Behind the rear wall of a pool robot's shell, this part brings the light of a small lamp board out through five slots and holds the board while it is potted in resin against the water; 24,000 are needed a year. Take as datum the axis of a 2.9 screw where it enters a shell boss that faces down: the slots, about 12 × 12 at a pitch of 15, are centred 9.3 below it, where the outside of the 3 mm wall lies 21.3 to the rear, leaning 19° and bowed to a radius of 1,000; a field round the slots is sunk by 0.5. The board measures 75 × 14.2 × 1.6, and the outside rubs along pool walls in sun and chlorinated water.

Light has to pass and knocks have to be survived, so the part is moulded in polycarbonate. It has to be a UV-stabilised grade, as plain polycarbonate yellows and turns brittle in the sun. Window, board tray and fixing are one piece.

Five panes about 11 wide stand on a front plate 1.5 thick, which follows the lean and bow of the wall. They end 0.8 below the wall's outer face, and 0.3 below the sunk field, so a flat pool wall does not scratch them.

Behind the plate is a box of 80 × 18.5. Its rear opening is 76 × 14.9, which lets the board in with 0.5 to spare at each end and 0.35 above and below; at the shoulder the draft leaves 0.4 and 0.25. Thicker walls further in form the shoulder on which the board rests, clear of the plate. The walls run on 3 mm behind the board and make a basin for the resin.

An ear 1.8 thick takes the screw. Its slot is open at the end, so it comes out of the mould in the same direction as the panes and needs no slide.

The part in CadQuery (millimetres):

```python
"""Lamp lens. x points to the rear and z up; the datum, the screw's axis at the mouth of its boss, lies at (179.5, 0, 179)."""

import math
import cadquery as cq

DRAFT = math.tan(math.radians(1))
FINE_DRAFT = math.tan(math.radians(0.6))  # the ear
WALL = 3  # the shell's
SEAM_Z = 156
BOW_AXIS_X = -794.5  # the rear face is bowed about the upright line at this x
BOW_X, BOW_TOP, BOW_MID, BOW_END = 205.5, (197, 181), (176.5, 204.5), (147, 226.5)
WINDOWS, WINDOW_PITCH, WINDOW_W, WINDOW_Z = 5, 15, 11.5, (164, 175.5)
LENS_BACK, LENS_Z, LENS_HALF, LENS_SCREW_X = 185, (160.5, 179), 40, 179.5
LAMP_X = 188
PCB = 1.6


def panel(y0, y1, z0, z1, r, x):
    """An upright rectangle with corner radius r at x."""
    corners = [cq.Vector(x, y, z) for y, z in ((y0, z0), (y1, z0), (y1, z1), (y0, z1))]
    wire = cq.Wire.makePolygon(corners, close=True)
    return wire.fillet2D(r, wire.Vertices()) if r else wire


def block(y0, y1, z0, z1, start, end, r=0, draft=DRAFT):
    """A block of these sizes at start, narrowing toward end by its draft."""
    t = abs(end - start) * draft
    sections = [panel(y0, y1, z0, z1, r, start), panel(y0 + t, y1 - t, z0 + t, z1 - t, r and r - t, end)]
    return cq.Workplane(cq.Solid.makeLoft(sections, True))


def along_bow(profile, angle):
    """A profile in the middle plane, swept that far to each side along the bow of the rear face."""
    return profile.revolve(2 * angle, (BOW_AXIS_X, 0), (BOW_AXIS_X, 1)).rotate(
        (BOW_AXIS_X, 0, 0), (BOW_AXIS_X, 0, 1), -angle
    )


def stern_profile(band=0.0, slope=0.0):
    """The space outside the rear face, in the middle plane; the upright band and the slope above it are moved in by these amounts."""
    (x1, z1), (x2, z2), (x3, z3) = BOW_TOP, BOW_MID, BOW_END
    lean = (BOW_X - x1) / (z1 - SEAM_Z)
    crease, top = (x1 - band + 0.7 * slope * lean, z1 - 0.7 * slope), (x3 - 0.5 * slope, z3 - 0.85 * slope)
    return (
        cq.Workplane("XZ")
        .moveTo(*crease)
        .threePointArc((x2 - 0.67 * slope, z2 - 0.74 * slope), top)
        .lineTo(top[0] - 30, top[1] + 18)
        .lineTo(260, 250)
        .lineTo(260, SEAM_Z - 6)
        .lineTo(BOW_X + 6 * lean - band, SEAM_Z - 6)
        .close()
    )


def behind(depth):
    return along_bow(stern_profile(depth, WALL * 1.25 if depth >= WALL else 0), 6)


def windows(gap, draft):
    """The five panes, which narrow outward with a positive draft."""
    w, (z0, z1) = WINDOW_W / 2 - gap, WINDOW_Z
    middles = [(k - (WINDOWS - 1) / 2) * WINDOW_PITCH for k in range(WINDOWS)]
    return [block(y - w, y + w, z0 + gap, z1 - gap, 193, 207, 1.2, draft) for y in middles]


def screw_slot(screw=2.9, length=9):
    """A slot for a screw that opens toward +x."""
    r = screw / 2 + 0.15
    return (
        cq.Workplane("XY")
        .moveTo(0, r)
        .threePointArc((-r, 0), (0, -r))
        .lineTo(length, -r - 0.3)
        .lineTo(length, r + 0.3)
        .close()
        .extrude(4, both=True)
    )


(z0, z1), half = LENS_Z, LENS_HALF
lens = block(-half, half, z0, z1, LENS_BACK, 210, 2).cut(behind(WALL))
for pane in windows(0.1, DRAFT):
    lens = lens.union(pane.cut(behind(0.8)))

hollow = block(3.2 - half, half - 3.2, z0 + 3, z1 - 3, LENS_BACK, 210, 1).cut(behind(WALL + 1.5))
seat = block(2 - half, half - 2, z0 + 1.8, z1 - 1.8, LENS_BACK - 1, LAMP_X + PCB, 1)  # seat of the lamp board
lens = lens.cut(hollow.union(seat))

ear = block(-7, 7, z1 - 1.8, z1, LENS_BACK, LENS_SCREW_X - 4.5, draft=FINE_DRAFT)  # ear
lens = lens.union(ear)
lens = lens.cut(screw_slot().rotate((0, 0, 0), (0, 0, 1), 180).translate((LENS_SCREW_X, 0, z1)))

result = lens
```
